- Covers the bin of a robot vacuum; the owner opens it about once a day with one fingertip. It must stay shut when the robot bumps.
- Datum: centre of the round recess, on its main floor; +y to the hinge, z up.
- Recess: 190.6 mm across at the top face, which is at z = 2.5. Its floor sinks from z = 0 at y = 56 to z = -1.9 at y = 64 and beyond.
- Hinge: two steel pins, 3 × 35 mm, at y = 104, z = -2.5, centred at x = ±17.8. Each has 25.8 mm free between its bearings, in an opening that runs back to y = 109.5; the opening's rear top edge stops the open lid.
- Finger scoop in the housing: 34 mm wide, y = -102.6 to -81.
- Catch: a wall 94.5 mm from the centre, 19 degrees to the right of the front, with its lower edge at z = -12.5. Just inside it the recess floor has an opening, 14.4 × 3.2 mm.
- Opens to 95 degrees. Nothing may stand above the top face when shut.
- 50,000 a year.

The lid needs a stiff plate, a hinge and a spring catch, and one PC moulding can be all three, since PC bears repeated bending.

The plate is 2.5 mm thick with a radius of 94.3 mm, which leaves a 1 mm gap. Toward the hinge it thickens to 4.4 mm, using the deeper floor. Two barrels, 25 mm wide, have a radius of 5 mm, so they end flush with the top; gussets tie them to the plate. Their 3.2 mm bores are cored by two slides.

At the scoop the edge is cut back to y = -89.6, so a fingertip gets under it.

The catch is a tongue 12.4 mm wide and 1.2 mm thick at its root, with its barb 13 mm down. The barb overlaps the wall by 0.65 mm and, as it rises, swings 0.27 mm further out about the hinge, so passing the wall bends it 0.92 mm: 1.5 × 1.2 × 0.92 / 13.1² = 1.0 % strain. PC bears about 2 % in repeated use, if the root has no notch. The barb's back slopes at 45 degrees, so a pull on the lid frees it.

The tongue's root has no sharp corners, since PC would crack from them in daily use. The plate's rim is cut flat across the tongue, flush with its outer face at 94.0 mm from the centre. A full round rim would overhang that face by 0.3 mm, which makes a notch where the bending stretches the tongue, and locks the mould above the barb. At the middle of the flat the gap is 1.3 mm.

At its inner side and both ends the root has a radius of 0.6 mm, half its thickness. In the 14.4 mm opening the tongue's width leaves 1 mm at each end: 0.6 mm for the radius and 0.4 mm for the barrels' play between their bearings.

The model, in build123d:

```python
"""Lid. Here z is measured from the ground under the robot: the recess's main floor is at z = 70.5."""

import math
from build123d import *

ADD, CUT, COMMON = Mode.ADD, Mode.SUBTRACT, Mode.INTERSECT
WALL = 2.5
DRAFT = 0.6
SHUT_OFF = 3  # lean of the edges along which cavity and core close on each other
BODY_R, HEIGHT = 140, 73
DECK_Z = HEIGHT - WALL
LID_R = 94.3
HINGE_X = 17.8
HINGE_Y = 104
HINGE_Z = 68
HINGE_W = 25
HINGE_BORE = 3.2
HEEL_Y, HEEL_RISE = (56, 64), 1.9  # the lid thickens toward its hinges
KNUCKLE_R = HEIGHT - HINGE_Z
DETENT_W = 12.4
DETENT_COVE = 0.6  # radius of the inside corners at its root
DETENT_T = 1
DETENT_BARB = 1.15
DETENT_Z = 58
DETENT_ANGLE = 19
SCOOP_W = 34
GRIP_Y = -89.6


def polar(radius, angle, centre=(0, 0)):
    return centre[0] + radius * math.cos(math.radians(angle)), centre[1] + radius * math.sin(math.radians(angle))


LEAN = math.tan(math.radians(DRAFT))


def oblong(x0, x1, y0, y1, radius=0):
    with BuildSketch(mode=Mode.PRIVATE) as sketch:
        with Locations(((x0 + x1) / 2, (y0 + y1) / 2)):
            RectangleRounded(x1 - x0, y1 - y0, radius) if radius else Rectangle(x1 - x0, y1 - y0)
    return sketch.sketch


def polygon(points):
    with BuildSketch(mode=Mode.PRIVATE) as sketch:
        area = sum(a[0] * b[1] - a[1] * b[0] for a, b in zip(points, [*points[1:], points[0]]))
        Polygon(*(points if area > 0 else points[::-1]), align=None)
    return sketch.sketch


def discs(points, diameter):
    with BuildSketch(mode=Mode.PRIVATE) as sketch:
        with Locations(*points):
            Circle(diameter / 2)
    return sketch.sketch


def disc(diameter):
    return discs([(0, 0)], diameter)


def slot(length, width, at=(0, 0), angle=0):
    with BuildSketch(mode=Mode.PRIVATE) as sketch:
        with Locations(at):
            SlotOverall(length, width, rotation=angle)
    return sketch.sketch


def belted(*circles):
    """The outline of a belt round circles (x, y, radius), listed anticlockwise."""
    with BuildSketch(mode=Mode.PRIVATE) as sketch:
        corners = []
        for (ax, ay, ar), (bx, by, br) in zip(circles, [*circles[1:], circles[0]]):
            angle = math.degrees(math.atan2(by - ay, bx - ax) - math.acos((ar - br) / math.hypot(bx - ax, by - ay)))
            corners += [polar(ar, angle, (ax, ay)), polar(br, angle, (bx, by))]
        with BuildLine():
            for k in range(len(circles)):
                x, y, radius = circles[k]
                start, end = (math.degrees(math.atan2(p[1] - y, p[0] - x)) for p in (corners[2 * k - 1], corners[2 * k]))
                CenterArc((x, y), radius, start, (end - start) % 360)
                Line(corners[2 * k], corners[2 * k + 1])
        make_face()
    return sketch.sketch


def paired(outline):
    """An outline of the right side, with its mirror image."""
    return Sketch([*outline.faces(), *outline.mirror(Plane.YZ).faces()])


def prisms(outline, z0, z1, angle=DRAFT):
    """The outline at z0, extruded to z1 and narrowing toward it by the draft."""
    solids = []
    for face in outline.faces():
        solid = Solid.extrude(face.moved(Location((0, 0, z0))), (0, 0, z1 - z0))
        if angle:
            solid = solid.draft([f for f in solid.faces() if abs(f.normal_at().Z) < 0.5], Plane((0, 0, z0), z_dir=(0, 0, z1 - z0)), angle)
        solids.append(solid)
    return solids


def drafted(outline, z0, z1, mode=ADD, angle=DRAFT):
    add(prisms(outline, z0, z1, angle), mode=mode)


def straight(outline, z0, z1, mode=ADD):
    for_each = [face.moved(Location((0, 0, z0))) for face in outline.faces()]
    extrude(for_each, z1 - z0, dir=(0, 0, 1), mode=mode)


def across(outline, x0, x1, mode=ADD):
    """An outline in (y, z), extruded along x."""
    extrude([Plane.YZ.offset(x0) * face for face in outline.faces()], x1 - x0, dir=(1, 0, 0), mode=mode)


def turned(profile, mode=ADD, at=((0, 0),)):
    """A profile in (radius, z), revolved about an upright axis through each point."""
    outline = profile if isinstance(profile, Sketch) else polygon(profile)
    ring = Solid.revolve(Plane.XZ * outline.face(), 360, Axis.Z)
    add([ring.moved(Location(point)) for point in at], mode=mode)


def crowned(radius, z0, z1, crown, inner=0):
    """The profile of a drafted wall with a rounded top edge."""
    with BuildSketch(mode=Mode.PRIVATE) as profile:
        Polygon((inner, z0), (radius, z0), (radius - (z1 - z0) * LEAN, z1), (inner, z1), align=None)
        fillet(profile.vertices().group_by(Axis.Y)[-1].sort_by(Axis.X)[-1], crown)
    return profile.sketch


def lid_tabs(margin=0):
    return paired(oblong(HINGE_X - HINGE_W / 2 - margin, HINGE_X + HINGE_W / 2 + margin, LID_R - 6, HINGE_Y + (KNUCKLE_R + 0.5 if margin else 0)))


def heel(radius, top, under):
    """The rear segment of a disc, whose underside sinks toward the hinges."""
    with BuildPart(mode=Mode.PRIVATE) as plate:
        across(polygon([(HEEL_Y[0], top), (HEEL_Y[0], under), (HEEL_Y[1], under - HEEL_RISE), (HINGE_Y, under - HEEL_RISE), (HINGE_Y, top)]), -BODY_R, BODY_R)
        drafted(disc(2 * radius), top, under - HEEL_RISE, COMMON, 1)
    return plate.part


def at_detent(shape):
    """The detent stands beside the scoop."""
    return shape.rotate(Axis.Z, DETENT_ANGLE)


def detent_plan(rear):
    """The detent's width at its root, from ahead of its barb to rear."""
    return oblong(-DETENT_W / 2, DETENT_W / 2, -LID_R - 4, rear)


under, edge = DECK_Z, -LID_R + 0.3
with BuildPart() as lid:
    turned(crowned(LID_R, under, HEIGHT, 0.8))
    drafted(slot(SCOOP_W, 16, (0, GRIP_Y - 8)), HEIGHT, under, CUT, 3)
    add(heel(LID_R - 0.2, under + 1, under))
    straight(lid_tabs(), under - HEEL_RISE, HEIGHT)
    straight(oblong(HINGE_W / 2 - HINGE_X, HINGE_X - HINGE_W / 2, LID_R - 1.2, HINGE_Y), under - HEEL_RISE, HEIGHT, CUT)
    gusset = belted((HINGE_Y, HINGE_Z, KNUCKLE_R - 0.1), (HINGE_Y - 14, HEIGHT - 2.5, 1.8))
    for x in (-HINGE_X, HINGE_X):
        across(discs([(HINGE_Y, HINGE_Z)], 2 * KNUCKLE_R), x - HINGE_W / 2, x + HINGE_W / 2)
        for k in (-1.5, -0.5, 0.5, 1.5):
            across(gusset, x + k * HINGE_W / 3.5 - 1, x + k * HINGE_W / 3.5 + 1)
    across(discs([(HINGE_Y, HINGE_Z)], HINGE_BORE), -40, 40, CUT)
    # The detent starts as a block that reaches out over a pad, so that its root can be rounded all round
    with BuildPart(mode=Mode.PRIVATE) as detent:
        across(polygon([(-LID_R - 5, under + 0.5), (edge + DETENT_T + 0.2, under + 0.5), (edge + DETENT_T - 0.15, DETENT_Z - 2.8), (-LID_R - 5, DETENT_Z - 2.8)]),
            -DETENT_W, DETENT_W)
        drafted(detent_plan(-90), under, DETENT_Z - 3, COMMON, SHUT_OFF)
    straight(at_detent(oblong(-DETENT_W / 2 - 0.8, DETENT_W / 2 + 0.8, -LID_R - 6, -90)), under, under + 1)
    add(at_detent(detent.part))
    underside = lid.faces().filter_by(lambda face: face.normal_at().Z < -0.99).sort_by(SortBy.AREA)[-1]
    fillet(underside.inner_wires()[0].edges(), DETENT_COVE)
    # One cut takes the pad away and shapes the barb, and the outer face flush with the rim, so that the mould opens
    with BuildPart(mode=Mode.PRIVATE) as outside:
        across(polygon([(edge + 0.03, HEIGHT + 0.5), (edge - 0.15, DETENT_Z + 0.4), (edge - DETENT_BARB, DETENT_Z - 0.6), (edge + 0.8, DETENT_Z - 3.9),
            (-LID_R - 9, DETENT_Z - 3.9), (-LID_R - 9, HEIGHT + 0.5)]), -DETENT_W, DETENT_W)
    add(at_detent(outside.part), mode=CUT)

result = lid.part
```
